The end of a quadcopter's arm hits gates and floors, with knocks up to 200 N, and needs a replaceable bumper that also serves as a landing point: the craft stands 30 degrees nose down, on the leading corners of its two front bumpers and on a foot. Measured from the motor's axis, the arm's end is a plate 5 mm thick and 20.6 mm wide, whose farthest corner is 18.4 mm out and 4 mm to one side; the motor sits on one face, and its four M3 screws enter from the other on a 16 mm circle, at 45 degrees to the arm, with 3.5 mm of thread allowed. The screws must stay tight for the motor's sake, the shop can't print soft filament, and 1,200 of this hand are needed a year.

A bumper has to give and spring back, so I mould it in TPU. It is a cap that slides over the arm's end from the side away from the motor: a 2.5 mm floor with walls about 1.8 mm thick that cover the full 5 mm edge of the arm.

Soft plastic under a screw head creeps, and the motor would come loose. The two outer screws therefore pass through 4.5 mm holes made for metal sleeves 2 mm long, with 6.4 mm recesses for the heads. An M3 x 10 screw then enters the motor by 10 - 2 - 5 = 3 mm. The recesses are only 0.5 mm deep, so the 1.65 mm high heads stand 1.15 mm proud of the cap. When the craft stands on the ground they stay clear of it: the corner that it stands on is 8.4 mm ahead of them, which leaves 8.4 x sin 30 - 1.15 x cos 30, about 3 mm. A knock square on the cap's floor does meet the steel heads first, and goes through the sleeves into the arm. Round the two inner screws the floor is cut away, so their heads sit straight on the arm.

The walls have 1 degree of draft. The open end leans 4 degrees, so that the mould's halves shut on a slope and do not scrape. Holes in the floor match the shaft hole and the window in the arm.

CAD program (CadQuery, mm):

```python
"""Left guard."""

import math

import cadquery as cq

DRAFT = 1
SHUT_OFF = 4  # lean of a guard's open end, where the mould's halves shut on each other
PLATE_R = 1.1  # corners that the 2 mm router bit follows
ARM_T = 5
ARM_PAD = [(-13.5, -4.5), (-7.5, -10.3), (8.1, -10.3), (18.4, 4), (13.2, 10.3), (-7.5, 10.3), (-13.5, 4.5)]  # along and across the arm, from the motor
PAD_WINDOW = [(9.8, -3.5), (16, 4.2), (9.8, 9)]
MOTOR_CIRCLE, SHAFT_HOLE = 16, 7  # 16 x 16 M3 motor mount
GUARD_FLOOR, GUARD_SEAT, GUARD_R, GUARD_EDGE, HEAD_ROOM = 2.5, 2, 1.5, 0.5, 6.4  # the screws enter the motor 3 of the 3.5 that it allows
GUARD_SLEEVE, GUARD_PLAY = 4.5, 0.05  # a metal sleeve in each seat takes the screw's pull; the soft walls lie on the arm
GUARD_OUTLINE = [(-6, -12.2), (9.1, -12.2), (20.8, 4), (14.1, 12.2), (-6, 12.2)]
GUARD_MOUTH = [(-8, -8.9), (-3, -7.5), (-1, -2), (-1, 2), (-3, 7.5), (-8, 8.9)]  # open round the two inner screws


def guard_pocket():
    """The room for the arm's tip."""
    play_at_rim = GUARD_PLAY + ARM_T * math.tan(math.radians(DRAFT))
    return (
        cq.Workplane("XY", origin=(0, 0, ARM_T))
        .polyline(ARM_PAD)
        .close()
        .offset2D(play_at_rim, "intersection")
        .extrude(-ARM_T, taper=DRAFT)
    )


def guard_body():
    """The drafted block, its open end leaning by SHUT_OFF."""
    end, side = GUARD_OUTLINE[-1]
    lean = math.tan(math.radians(SHUT_OFF))
    # the block runs 2 past the open end, which is then trimmed to its lean
    points = [(end - 2, -side), *GUARD_OUTLINE[1:-1], (end - 2, side)]
    trim = (
        cq.Workplane("XZ")
        .polyline([
            (end - ARM_T * lean, ARM_T),
            (end + GUARD_FLOOR * lean, -GUARD_FLOOR),
            (30, -GUARD_FLOOR),
            (30, ARM_T),
        ])
        .close()
        .extrude(20, both=True)
    )
    return (
        cq.Workplane("XY", origin=(0, 0, ARM_T))
        .polyline(points)
        .close()
        .extrude(-(GUARD_FLOOR + ARM_T), taper=DRAFT)
        .intersect(trim)
        .edges("not #Z")
        .fillet(GUARD_R)
        .faces("<Z")
        .edges()
        .chamfer(GUARD_EDGE)
    )


def make_guard_right():
    """Caps an arm's tip; z = 0 is the arm's far face from the motor."""
    floor = cq.Workplane("XY")
    mouth = floor.polyline(GUARD_MOUTH).close().extrude(-GUARD_FLOOR)
    shaft = floor.circle(SHAFT_HOLE / 2).extrude(-GUARD_FLOOR)
    window = floor.polyline(PAD_WINDOW).close().extrude(-GUARD_FLOOR).edges("|Z").fillet(PLATE_R)
    inner_screws = floor.polarArray(MOTOR_CIRCLE / 2, 135, 90, 2).circle(HEAD_ROOM / 2).extrude(-GUARD_FLOOR)
    sleeves = floor.polarArray(MOTOR_CIRCLE / 2, -45, 90, 2).circle(GUARD_SLEEVE / 2).extrude(-GUARD_FLOOR)
    heads = (
        cq.Workplane("XY", origin=(0, 0, -GUARD_SEAT))
        .polarArray(MOTOR_CIRCLE / 2, -45, 90, 2)
        .circle(HEAD_ROOM / 2)
        .extrude(-GUARD_FLOOR)
    )
    return (
        guard_body()
        .cut(guard_pocket())
        .cut(mouth)
        .cut(shaft)
        .cut(window)
        .cut(inner_screws)
        .cut(sleeves)
        .cut(heads)
    )


result = make_guard_right().mirror("YZ")
```
